The frame turns on a robot's waist and holds both arm drives. Heights count from the base's mounting face, distances from the waist axis. The waist reducer's case meets it at 300 mm, facing up, with a 345 mm body and 24 M12 screws on 372 mm; the waist motor (130 mm pilot) stands 217.5 mm out at 128°, at 465 mm. The shoulder axis lies 300 mm forward, 814.5 mm up. Two reducers with 330 mm bodies sit on it, seated 250 mm either side of the middle, with arm and crank filling ±165 mm between them. Each takes 24 M12 screws on 352 mm, and a cover with 12 M10 screws on 402 mm. A fixed 100 mm cable tube rises on the waist axis, through a 120 mm oil seal in the frame. A balancer pulls 18 kN on a 40 mm pin at 330 mm forward, 1,085 mm up, faced 280 mm left; a levelling link's pin sits at −117 and 983 mm, faced 327 mm right. End buffers strike with 45 kN, 240 mm from the shoulder axis. Waist tilt reaches 20 kN m. A 44 mm pin on the base, 290 mm out at 108° and 303 mm high, leans aside for a full turn and must stop the frame just past ±180°. Make 1,000 yearly, washable.

Three large reducer bores must stay true to each other under load, so the frame is one ductile-iron casting, poured on its side with cores round the deck and between the cheeks. All three seats are bored with 3 mm of stock.

Two cheeks stand 360 mm apart, which leaves 15 mm beside arm and crank. Each is a 37 mm web inside a 26 mm rim, stiff without being solid. A 24 mm deck ties them together and roofs the waist gears' oil room; the motor's pinion has its own sump there.

The lugs that meet the buffers are 56 mm thick for the 45 kN of a stalled drive. The balancer's boss stands on a thickened ear of the left cheek, close to the web, to keep the 18 kN from twisting it. A second ear on the right carries the link's pin.

Slots through both cheeks let the motor cables out.

The floor between the cheeks dips up to 11 mm below the deck's top where it meets the deck's front edge, and without a drain about 0.2 litres of wash water would stand there. A 12 mm hole down through the floor at each cheek, 240 mm forward and 215 mm from the middle, lets it out, but for a film under 1 mm deep in the corner. Both holes are drilled from below, because the rear stop lugs hang about 100 mm over them.

The model, in build123d:

```python
"""Frame."""

import math
from collections import namedtuple
from functools import cache
from build123d import *

SHOULDER_AT = (300, 814.5)  # out from axis 1, up from the mounting face
LEVER = 450
REAR_LEVER_ANGLE = 158
BALANCER_AT = (330, 1085)  # its pivot on the frame
RANGES = {"axis 1": (-180, 180), "axis 2": (-42, 85), "axis 3": (-20, 120), "axis 4": (-300, 300)}
EASY = 0.1  # on the large bores for the reducers' pilots, which the mill circles
DRAFT, STOCK = 0.025, 3
EDGE_BREAK = 0.5
WAIST_SEAT = 225
STOP_PIN_ANGLE = 108
SKIRT_D, SKIRT_FOOT, DECK_LOW, DECK_TOP, DECK_PLATE = 450, 256, 385, 442, 24
CHEEK_R, CHEEK_OUT, CHEEK_WEB, CHEEK_IN = 270, 265, 225, 180
WAIST_MOTOR_ANGLE, WAIST_MOTOR_SEAT = 128, 465
CHEEK_CABLE_HOLE, CHEEK_CABLE_SLOT = (292, 528), 24
STOP_SEAT, STOP_Z, STOP_FIRST, STOP_PITCH = 237, 326, 201, 18.5  # the row of tapped pads round the skirt
STOP_LOW = 310
TOE_LOW, TOE_THICK = 270, 32  # under the frame's own stop lug
DAMPER_R = 240
DAMPER_Y = 143
DAMPER_SIZE = (80, 44)
DAMPER_HIGH = 45
LUG_THICK = 56  # for the 45 kN of a drive that stalls on its stop
FRONT_STOP, REAR_STOP, OVERRUN = 125, -157, 2  # faces of the frame's stop lugs, from upright
OUTPUT_Y = 165
COVER_D = 430
COVER_CIRCLE = 402
REAR_PIN_Y = 327
BALANCER_PIN_Y = 280
Key = namedtuple("Key", "long wide shaft hub")  # DIN 6885 A, with the depths of its two keyways
Motor = namedtuple("Motor", "square length pilot circle screw shaft shank key bolt bolt_long seal")
MAIN_MOTOR = Motor(170, 240, 130, 200, 12, 40, 22, Key(32, 6, 3.5, 2.8), 8, 100, 55)
Reducer = namedtuple("Reducer", "body length flange seat top case_circle case_screws screw output carrier_circle hollow module sun planet pins wide")
WAIST_REDUCER = Reducer(345, 125, 400, 45, 75, 372, 24, 12, 290, 220, 100, 2, 60, 42, 80, 18)
SHOULDER_REDUCER = Reducer(330, 102, 372, 85, 110, 352, 24, 12, 270, 210, 0, 2, 18, 54, 56, 18)
CENTRE_MODULE = 2.5
CENTRE_TEETH = 130
WAIST_PINION_TEETH = 44
COARSE = {3: 0.5, 4: 0.7, 5: 0.8, 6: 1, 8: 1.25, 10: 1.5, 12: 1.75, 16: 2, 20: 2.5, 24: 3}  # ISO 261
FLIP = Rot(180, 0, 0)
CUT = Mode.SUBTRACT
Cut = namedtuple("Cut", "kind places size depth inner reach pitch lead", defaults=(0, 0, 0, 0.8))


def polar(radius, degrees, centre=(0, 0)):
    return centre[0] + radius * math.cos(math.radians(degrees)), centre[1] + radius * math.sin(math.radians(degrees))


def side(way, y, at=(0, 0)):
    """A place at (x, z) on a face that looks left (way 1) or right (-1), y from the middle plane."""
    return Plane((at[0], way * y, at[1]), x_dir=(1, 0, 0), z_dir=(0, way, 0)).location


def facing(point, way, x=None):
    return Plane(point, x_dir=x, z_dir=way).location


def lift(z):
    return Pos(0, 0, z)


def ring(place, circle, angles, first=0):
    """Places on a bolt circle: at the given angles, or so many evenly spaced."""
    angles = [first + 360 * k / angles for k in range(angles)] if isinstance(angles, int) else angles
    return [place * Pos(*polar(circle / 2, a)) for a in angles]


def grid(place, xs, ys):
    return [place * Pos(x, y) for x in xs for y in ys]


def both(size):
    return -size / 2, size / 2


def tap_drill_depth(cut):
    return cut.depth + 2 * (cut.pitch or COARSE[cut.size])


def turned(outside, bore=()):
    """A solid of revolution about z from rows of (diameter, z), both with z rising."""
    low, high = outside[0][1], outside[-1][1]
    inner = [(d / 2, z) for d, z in bore]
    if not bore or bore[0][1] > low:
        inner = [(0, low), *([(0, bore[0][1])] if bore and bore[0][0] else []), *inner]
    if not bore or bore[-1][1] < high:
        inner = [*inner, *([(0, bore[-1][1])] if bore and bore[-1][0] else []), (0, high)]
    with BuildPart() as body:
        with BuildSketch(Plane.XZ):
            Polygon(*[(d / 2, z) for d, z in outside], *inner[::-1], align=None)
        revolve(axis=Axis.Z)
    return body.part


def drill_point(d):
    return d / 2 * math.tan(math.radians(20))


def machine(cuts):
    """Takes a machining table out of the piece that is being built."""
    tools = []
    for cut in cuts:
        d, deep = cut.size, cut.depth
        if cut.kind in ("pad", "slot"):
            with BuildSketch() as pad:
                RectangleRounded(*d, cut.inner - 0.01)
            tool = Solid.extrude(pad.face(), (0, 0, deep + 1))
        elif cut.kind == "face":
            tool = turned([(d, 0), (d, deep + 1)])
        elif cut.kind == "groove":
            tool = tube(d + cut.inner, d - cut.inner, -deep, 1)
        elif cut.kind == "undercut":
            tool = tube(d, 0, -deep, cut.inner - deep)
        elif cut.kind == "lead":
            tool = turned([(d - 2, -deep - 1), (d + 2 * deep, 0)])
        elif cut.kind == "rim":
            tool = turned([(d + 2, -deep - 0.5), (d + 2, 1)], [(d + 1, -deep - 0.5), (d - 2 * deep - 2, 1)])
        elif cut.kind == "bore" and cut.lead:
            tool = turned([(d, -deep), (d, -cut.lead), (d + 2 * cut.lead, 0)])
        elif cut.kind in ("bore", "recess", "ream"):
            tool = turned([(d, -deep), (d, 1)])
        elif cut.kind == "drill":
            tool = turned([(0.02, -deep - drill_point(d)), (d, -deep), (d, 2)])
        else:
            core, end = d - (cut.pitch or COARSE[d]), tap_drill_depth(cut)
            tool = turned([(0.02, -end - drill_point(core)), (core, -end), (core, -deep), (d, -deep), (d, 2)])
        tools += [tool.moved(place) for place in cut.places]
    if tools:
        add(tools, mode=CUT)


def outline(*corners):
    """A face through corners (x, y) or (x, y, radius)."""
    points, edges, ends = [Vector(c[:2]) for c in corners], [], []
    for k, (corner, p) in enumerate(zip(corners, points)):
        a, b = (points[k - 1] - p).normalized(), (points[(k + 1) % len(points)] - p).normalized()
        r, half = corner[2] if len(corner) > 2 else 0, math.radians(a.get_angle(b)) / 2
        ends.append((p + a * (r / math.tan(half)), p + (a + b).normalized() * (r / math.sin(half) - r), p + b * (r / math.tan(half))) if r else (p, None, p))
    for (start, middle, end), following in zip(ends, ends[1:] + ends[:1]):
        edges += [Edge.make_three_point_arc(start, middle, end)] if middle is not None else []
        edges.append(Edge.make_line(end, following[0]))
    face = Face(Wire(edges))
    return face if face.normal_at().Z > 0 else -face


def belt(circles, inset=0):
    """The outline of a band laid anticlockwise round circles (x, y, radius); it runs inside those of negative radius."""
    circles, spans, edges = [(Vector(x, y), r - inset) for x, y, r in circles], [], []
    for (a, ra), (b, rb) in zip(circles, circles[1:] + circles[:1]):
        angle = math.atan2((b - a).Y, (b - a).X) - math.acos((ra - rb) / (b - a).length)
        spans.append(angle)
    on = lambda circle, angle: circle[0] + Vector(math.cos(angle), math.sin(angle)) * circle[1]
    for k, circle in enumerate(circles):
        sweep = (spans[k] - spans[k - 1]) % math.tau - math.tau * (circle[1] < 0)
        edges.append(Edge.make_three_point_arc(*(on(circle, spans[k - 1] + sweep * t) for t in (0, 0.5, 1))))
        edges.append(Edge.make_line(on(circle, spans[k]), on(circles[(k + 1) % len(circles)], spans[k])))
    return Wire(edges)


def slab(circles, low, high, widest=None, edges=(0, 0), plane=Plane.XY, draft=DRAFT):
    """A cast plate with a belt's outline between two levels of a plane, drafted away from its widest level, with rounded edges."""
    widest = (low + high) / 2 if widest is None else widest
    levels = sorted({low, high, min(max(widest, low), high)})
    body = Solid.make_loft([belt(circles, abs(z - widest) * draft).moved(lift(z)) for z in levels], ruled=True)
    for z, radius in zip((low, high), edges):
        if radius:
            body = body.fillet(radius, [e for e in body.edges() if abs(e.center().Z - z) < 1e-3])
    return body.moved(plane.location)


def cheek(circles, y0, y1, widest=None, edges=(0, 0), draft=DRAFT):
    """A slab with an outline in (x, z), from y0 to y1."""
    (y0, e0), (y1, e1) = sorted(zip((y0, y1), edges))
    return slab(circles, -y1, -y0, None if widest is None else -widest, (e1, e0), Plane.XZ, draft)


def oblong(x0, x1, y0, y1, r):
    return [(x0 + r, y0 + r, r), (x1 - r, y0 + r, r), (x1 - r, y1 - r, r), (x0 + r, y1 - r, r)]


def boss(place, d, length, edge=3, draft=DRAFT):
    """A drafted round boss, d across at its face, that reaches back by length."""
    body = turned([(d + 2 * length * draft, -length), (d, 0)]).solid()
    return (body.fillet(edge, [body.edges().sort_by(Axis.Z)[-1]]) if edge else body).moved(place)


def blend(body, radius):
    """Joins a body to the casting that is being built, with a fillet where they meet."""
    add(body)
    fillet(edges(Select.NEW), radius)


def tube(outer, inner, low, high):
    return turned([(outer, low), (outer, high)], [(inner, low), (inner, high)] if inner else ())


def prism(face, low, high, plane=Plane.XY):
    return Solid.extrude(face.moved(plane.offset(low).location), plane.z_dir * (high - low))


def at_xz(point):
    return Pos(point[0], 0, point[1])


def swing(degrees):
    return Rot(0, degrees, 0)


def spin(degrees):
    return Rot(0, 0, degrees)


EAR_AT = polar(LEVER, REAR_LEVER_ANGLE, SHOULDER_AT)
SIDES = (1, -1)
DIAGONALS = (45, 135, 225, 315)
TRUNK_PITCH = 56
SYNC_HOLE = 8  # each axis has two, which line up at its zero and take the calibration pin or fork
WAIST_MOTOR_AT = polar(CENTRE_MODULE * (CENTRE_TEETH + WAIST_PINION_TEETH) / 2, WAIST_MOTOR_ANGLE)
WAIST_MOTOR = Pos(*WAIST_MOTOR_AT, WAIST_MOTOR_SEAT) * spin(90)
WAIST_CASE_SEAT = lift(WAIST_SEAT + WAIST_REDUCER.top) * FLIP
CHEEK_FACES = [side(1, CHEEK_OUT, SHOULDER_AT) * spin(180), side(-1, CHEEK_OUT, SHOULDER_AT)]  # y is up on both
CASE_SINK = CHEEK_OUT - OUTPUT_Y - SHOULDER_REDUCER.seat
SLEEVE_SEAT = lift(DECK_TOP + 6)
FRAME_CLAMP = Pos(170, 0, 520)
STOP_PLACES, SPARE_PADS = (0, 7), (2, 3)  # in the row of pads
STOP_PAD = facing((STOP_SEAT, 0, STOP_Z - STOP_LOW), (1, 0, 0), (0, 1, 0))
STOP_PADS = [lift(STOP_LOW) * spin(STOP_FIRST + k * STOP_PITCH) * STOP_PAD for k in (*SPARE_PADS, *[place + step for place in STOP_PLACES for step in (-1, 0, 1)])]
SUMP_FOOT = 350
WAIST_PLUGS = [Pos(-20, -120, DECK_TOP + 4), Pos(*polar(250, WAIST_MOTOR_ANGLE), SUMP_FOOT) * FLIP]
GEAR_CEILING = lift(DECK_TOP - DECK_PLATE - 2) * FLIP  # over the centre gear's hub
DECK_HALF = 290


def damper_seats(axis, way):
    """Where the dampers sit on a hub, so that they meet the frame's lugs just past the axis's range."""
    low, high = RANGES[axis]
    ends = (FRONT_STOP - high - OVERRUN, 1), (REAR_STOP - low + OVERRUN, -1)
    return [swing(angle) * facing((-looks * DAMPER_HIGH, way * DAMPER_Y, DAMPER_R), (looks, 0, 0), (0, 0, 1)) for angle, looks in ends]


ARM_DAMPERS, CRANK_DAMPERS = damper_seats("axis 2", 1), damper_seats("axis 3", -1)
DAMPER_LUG = 38
SHOULDER_SYNC = [side(way, DAMPER_Y + DAMPER_LUG / 2, tuple((seats[1] * Pos(-24, 0, -30)).position)[::2]) for way, seats in zip(SIDES, (ARM_DAMPERS, CRANK_DAMPERS))]
FRAME_CUTS = [
    Cut("face", [GEAR_CEILING], 148, STOCK, 100, 110),
    Cut("face", WAIST_PLUGS[:1], 46, STOCK, reach=110),
    Cut("face", WAIST_PLUGS[1:], 34, STOCK, reach=110),
    Cut("face", [WAIST_CASE_SEAT], 395, STOCK, 336, 45),
    Cut("recess", [lift(SKIRT_FOOT) * FLIP], WAIST_REDUCER.flange + 4, WAIST_CASE_SEAT.position.Z - SKIRT_FOOT, 396),
    Cut("bore", [WAIST_CASE_SEAT], WAIST_REDUCER.body + EASY, 28, 338, 45),
    Cut("tap", ring(WAIST_CASE_SEAT, WAIST_REDUCER.case_circle, WAIST_REDUCER.case_screws), 12, 24, reach=45),
    Cut("face", [WAIST_MOTOR], 236, STOCK, 120, 110),
    Cut("bore", [WAIST_MOTOR], MAIN_MOTOR.pilot, 50, 122, 60),
    Cut("tap", ring(WAIST_MOTOR, MAIN_MOTOR.circle, DIAGONALS), 12, 22, reach=100),
    Cut("face", [SLEEVE_SEAT], 170, STOCK, 110, 110),
    Cut("recess", [SLEEVE_SEAT], 110, 33, 102, 80),
    Cut("bore", [SLEEVE_SEAT], 120, 16, 110, 80),
    Cut("face", CHEEK_FACES, COVER_D + 14, STOCK, 366, 70),
    Cut("face", [p * lift(-CASE_SINK) for p in CHEEK_FACES], 365, STOCK, 320, 85),
    Cut("recess", CHEEK_FACES, SHOULDER_REDUCER.flange + 4, CASE_SINK, 366, 70),
    Cut("bore", [p * lift(-CASE_SINK) for p in CHEEK_FACES], SHOULDER_REDUCER.body + EASY, 56, 322, 20),
    Cut("tap", [q for p in CHEEK_FACES for q in ring(p * lift(-CASE_SINK), SHOULDER_REDUCER.case_circle, SHOULDER_REDUCER.case_screws)], 12, 24, reach=85),
    Cut("tap", [q for p in CHEEK_FACES for q in ring(p, COVER_CIRCLE, 12, 15)], 10, 19, reach=70),
    Cut("face", [side(-1, REAR_PIN_Y, EAR_AT), side(1, BALANCER_PIN_Y, BALANCER_AT)], 84, STOCK),
    Cut("bore", [side(-1, REAR_PIN_Y, EAR_AT), side(1, BALANCER_PIN_Y, BALANCER_AT)], 40, 52, 30),
    Cut("rim", [WAIST_MOTOR], 230, EDGE_BREAK),
    Cut("rim", [SLEEVE_SEAT], 164, EDGE_BREAK),
    Cut("rim", CHEEK_FACES, COVER_D + 6, EDGE_BREAK),
]
FRAME_HOLES = [
    Cut("tap", STOP_PADS, 12, 24),
    Cut("ream", [facing((SKIRT_D / 2, 0, SKIRT_FOOT + 20), (1, 0, 0))], SYNC_HOLE, 12),
    Cut("ream", [at_xz(SHOULDER_AT) * hole * lift(CHEEK_OUT - 3 - abs(hole.position.Y)) for hole in SHOULDER_SYNC], SYNC_HOLE, 42),
    Cut("tap", [side(way, DECK_HALF, (x, 412)) for way in SIDES for x in (-55, 145)], 24, 36),  # for fork-lift pockets
    Cut("tap", [side(way, CHEEK_OUT - 3, (68, 615)) for way in SIDES], 12, 22),  # for extra equipment
    Cut("tap", ring(SLEEVE_SEAT, 144, 3, 60), 6, 14),
    Cut("tap", grid(FRAME_CLAMP, [0], both(TRUNK_PITCH)), 8, 16),
    Cut("tap", WAIST_PLUGS, 20, 32, pitch=1.5),
    Cut("drill", grid(lift(399) * FLIP, [240], both(430)), 12, 36),  # drain the floor between the cheeks; from below, as the rear lugs hang over them
]


def lug(angle, way, r0, r1, y0, y1, widest):
    """A stop lug about the shoulder's axis; its face lies at the angle from upright, forward positive, and looks the way that the angle grows (way 1) or shrinks (-1)."""
    return cheek(oblong(*sorted((0, -way * LUG_THICK)), r0, r1, 9), y0, y1, widest, draft=0).moved(swing(angle))


def cheek_outline(way, inset=0):
    ear = [(*EAR_AT, 62 - inset), (-100, 660, -140 - inset)] if way < 0 else []
    return [(80, 432, 40 - inset), (424, 450, 42 - inset), (*SHOULDER_AT, CHEEK_R - inset), *ear]


def cable_slot(r):
    return [(CHEEK_CABLE_HOLE[0] + x, CHEEK_CABLE_HOLE[1], r) for x in both(CHEEK_CABLE_SLOT)]


def deck_plan(inset=0):
    return [(-70, 70 - DECK_HALF, 70 - inset), (195, 32 - DECK_HALF, 32 - inset), (195, DECK_HALF - 32, 32 - inset), (WAIST_MOTOR_AT[0], DECK_HALF - 122, 122 - inset), (-130, -40, 140 - inset)]


@cache
def frame_skin():
    with BuildPart() as frame:
        add(slab(deck_plan(), DECK_LOW, DECK_TOP, edges=(5, 8), draft=0))
        add(slab(deck_plan(26), DECK_LOW - 1, DECK_TOP - DECK_PLATE, DECK_LOW - 1), mode=CUT)
        add(boss(lift(SKIRT_FOOT) * FLIP, SKIRT_D, 170, 8, 0))
        add(boss(Pos(*WAIST_MOTOR_AT, SUMP_FOOT - STOCK) * FLIP, 166, 78, 14))  # the pinion's sump
        blend(boss(WAIST_MOTOR * lift(STOCK), 230, 36, 2), 8)
        add([boss(SLEEVE_SEAT * lift(STOCK), 164, 15, 2), boss(WAIST_PLUGS[0] * lift(STOCK), 36, 13, 2)])
        blend(slab(oblong(-19, 19, -44, 44, 12), -85, 0, -85).moved(FRAME_CLAMP), 12)
        add(cheek([(215, 422, 14), (445, 436, 18)], -CHEEK_WEB - 5, CHEEK_WEB + 5))  # floor between the cheeks
        add(cheek([(222, 300, 10), (420, 424, 10), (222, 412, 10)], -14, 14))  # its rib
        for way, face in zip(SIDES, CHEEK_FACES):
            plate = cheek(cheek_outline(way), way * CHEEK_IN, way * (CHEEK_OUT - 3), way * CHEEK_IN, (6, 22))
            add(plate - cheek(cheek_outline(way, 26), way * (CHEEK_IN - 1), way * CHEEK_WEB, way * (CHEEK_IN - 1), (0, 8)))
            fillet([e for e in frame.edges(Select.NEW) if e.bounding_box().min.Z > DECK_TOP - 0.1 and e.center().X < 230], 5)
            add(boss(face * lift(STOCK), COVER_D + 6, 10, 0))
            blend(boss(face * lift(-68) * FLIP, 388, 35, 5), 10)
            blend(cheek(cable_slot(47), way * (CHEEK_OUT - 8), way * (CHEEK_OUT + 2.5), way * (CHEEK_OUT - 8), (0, 2)), 3)
            add([lug(angle, looks, 188, DAMPER_R + DAMPER_SIZE[0] / 2, way * 120, way * (CHEEK_WEB + 5), None).moved(at_xz(SHOULDER_AT)) for angle, looks in ((FRONT_STOP, -1), (REAR_STOP, 1))])
            add(slab(oblong(-30, 30, -24, 24, 14), CHEEK_R - 16, CHEEK_R + 5, CHEEK_R + 5).moved(at_xz(SHOULDER_AT) * swing(72) * Pos(0, way * 232)), mode=CUT)  # zero-mark pocket
        blend(boss(side(-1, REAR_PIN_Y + STOCK, EAR_AT), 74, 80, 2, 0.08), 20)
        blend(cheek([(*BALANCER_AT, 50), (BALANCER_AT[0] - 60, 1062, 14), (BALANCER_AT[0] + 55, 1052, 14)], 205, CHEEK_OUT - 6, 205, (5, 5)), 8)
        blend(boss(side(1, BALANCER_PIN_Y + STOCK, BALANCER_AT), 76, 40, 2), 5)
        stop_lug = prism(outline((215, STOP_LOW), (298, STOP_LOW), (298, DECK_LOW + 8), (276, DECK_LOW + 8), (276, 364, 8), (215, 364)), -20, 20, Plane.XZ)  # a rib from the skirt to the deck's rim
        toe = slab(oblong(215, 306, *both(TOE_THICK), 5), TOE_LOW, STOP_LOW + 1, draft=0)
        add([(stop_lug + toe).moved(spin(STOP_PIN_ANGLE + 180)), *[slab(oblong(-26, 26, -32, 32, 12), -20, 0, -20, draft=0.3).moved(pad) for pad in STOP_PADS]])
        split(bisect_by=Plane.XY.offset(BALANCER_AT[1] + 42), keep=Keep.BOTTOM)  # it stands on this flat while the waist's seat is cut
    return frame.part


@cache
def waist_room():
    """The oil room of axis 1, with its prints."""
    seat, ceiling = WAIST_CASE_SEAT.position.Z - STOCK, DECK_TOP - DECK_PLATE
    with BuildPart() as room:
        add(turned([(398, SKIRT_FOOT - 30), (397, seat), (339, seat), (339, seat + 26), (362, seat + 42), (376, seat + 60), (376, ceiling - 8), (360, ceiling)]))
        add(boss(GEAR_CEILING * lift(STOCK), 140, 8, 0), mode=CUT)
        add(tube(103, 0, seat, 480))
        add(turned([(120, 372), (132, 378), (132, ceiling - 2), (123, ceiling - 2), (123, 490)]).moved(Pos(*WAIST_MOTOR_AT)))
    return room.part


@cache
def cheek_rooms():
    """The cored openings through the cheeks."""
    rooms = []
    for way, face in zip(SIDES, CHEEK_FACES):
        rooms.append(turned([(323, -100), (323, STOCK - CASE_SINK), (369, STOCK - CASE_SINK), (366, 40)]).moved(face))
        rooms.append(cheek(cable_slot(35), way * (CHEEK_IN - 10), way * (CHEEK_OUT + 40), way * (CHEEK_IN - 10)))
    return rooms + [turned([(36, -170), (28, 25)]).moved(side(-1, REAR_PIN_Y, EAR_AT)), turned([(35, -120), (29, 25)]).moved(side(1, BALANCER_PIN_Y, BALANCER_AT))]


with BuildPart() as frame:
    add(frame_skin())
    add([waist_room(), *cheek_rooms()], mode=CUT)
    machine(FRAME_CUTS + FRAME_HOLES)

result = frame.part
```
